- Two wrist joints of a robot face each other on one axis, and this part joins them rigidly.
- Datum: the end face of joint B's port. Joint A's body, which turns against this part, begins 26 mm away. A PTFE ring, 0.8 mm thick, lies on this part's end in the gap between them.
- Joint B's port: a 67 mm bore, 9 mm deep, with eight countersunk holes for radial M3 screws, 4.5 mm inside the face.
- Joint A's round output: 66.96 mm across, ending 16 mm from the datum, with eight radial M3 threads at 20.5 mm.
- On both joints the screws stand 45° apart, the first at 22.5°. Rubber bands cover them, in steps 9 mm wide and 1 mm deep, flush with the 77 mm barrels.
- A 4.4 mm bundle of wires runs through the middle, with plugs to be passed at assembly.
- Load: torque or bending up to 54 N·m.
- Painted surroundings, welding dust. 500 a year.

One end has to enter a port and the other has to be one, so the spacer is male below and female above. It is round throughout, and I turn it from 6061 tube, drill it crosswise and paint the barrel's outside. Spigot, port and threads are masked, for a coat of paint would fill the fits' 0.04 mm.

The barrel is 77 mm across and 25 mm long, which leaves a 1 mm gap to joint A's body. The spigot adds 9 mm, at 66.96 mm diameter. Its 55 mm bore leaves a 6 mm wall, deep enough for M3 threads in aluminium. At the other end the 67 mm bore and the band's 75 mm step leave 4 mm for the countersunk heads.

In torsion each of the eight screws carries 54/(0.0335 × 8) = 200 N, or 40 MPa in its 5 mm²; bending doubles that on the worst one. Between the ends the bore opens to 63 mm, which saves weight out on the wrist; the plugs need no more room than the 55 mm bore.

The part in FreeCAD (millimetres):

```python
"""Wrist spacer."""

import math

import FreeCAD as App
import Part
from FreeCAD import Vector

WRIST_OFFSET = 125  # from joint A's middle to joint B's
LEAD_IN = 0.5
SLIP = 0.04  # clearance of spigots and pilots

d, seam, port, band_w, band_t = 77, 46, 54, 9, 1
spigot, spigot_bore, port_bore = 67, 55, 61
port_screws = (8, 3, 10)
r = d / 2

SPACER_L = WRIST_OFFSET - seam - port
CLEAR = {2: 2.4, 2.5: 2.9, 3: 3.4, 4: 4.5, 5: 5.5, 6: 6.6, 8: 9}
SUNK_HEAD, SUNK = 2.24, 0.3  # a countersunk head over its shank, and how far it lies under the face


def outline(*corners):
    """A face through corners (u, v); a third number chamfers that corner."""
    points = []
    for before, corner, after in zip(corners[-1:] + corners[:-1], corners, corners[1:] + corners[:1]):
        at = Vector(corner[0], 0, corner[1])
        if len(corner) > 2:
            for to in (before, after):
                points.append(at + (Vector(to[0], 0, to[1]) - at).normalize() * corner[2])
        else:
            points.append(at)
    return Part.Face(Part.makePolygon(points + points[:1]))


def radial(r, z, angles):
    """Places round a barrel, each with its direction outward."""
    places = []
    for a in angles:
        out = Vector(math.cos(math.radians(a)), math.sin(math.radians(a)), 0)
        places.append((out * r + Vector(0, 0, z), out))
    return places


screw_angles = [360 * (k + 0.5) / port_screws[0] for k in range(port_screws[0])]


def port_holes():
    """The screw holes of a port."""
    size = port_screws[1]
    hole_d = CLEAR[size]
    csink = SUNK_HEAD * size + 2 * SUNK
    r_top, r_tip = csink / 2 + 0.5, hole_d / 4
    holes = []
    for at, out in radial(r - band_t, SPACER_L - band_w / 2, screw_angles):
        holes.append(Part.makeCylinder(hole_d / 2, r - spigot / 2, at, -out))
        holes.append(Part.makeCone(r_top, r_tip, r_top - r_tip, at + out * 0.5, -out))
    return holes


def spigot_holes():
    depth = (spigot - spigot_bore) / 2 + 0.5
    return [Part.makeCylinder(port_screws[1] / 2, depth, at, -out)
            for at, out in radial(spigot / 2, -band_w / 2, screw_angles)]


spigot_r = (spigot - SLIP) / 2
z_band = SPACER_L - band_w

profile = outline(
    # the outside of the spigot, from its tip back
    (spigot_bore / 2, -band_w, LEAD_IN), (spigot_r, -band_w, LEAD_IN), (spigot_r, 0.1),
    # the barrel and the band's step
    (r, 0.1, 0.3), (r, z_band), (r - band_t, z_band), (r - band_t, SPACER_L),
    # the port's bore for the next spigot
    (spigot / 2, SPACER_L, LEAD_IN), (spigot / 2, z_band),
    (port_bore / 2 + 1, z_band), (port_bore / 2 + 1, 8), (spigot_bore / 2, 3))

spacer = profile.revolve(Vector(0, 0, 0), Vector(0, 0, 1), 360)
spacer = spacer.cut(port_holes() + spigot_holes())

result = spacer
Part.show(result)
```
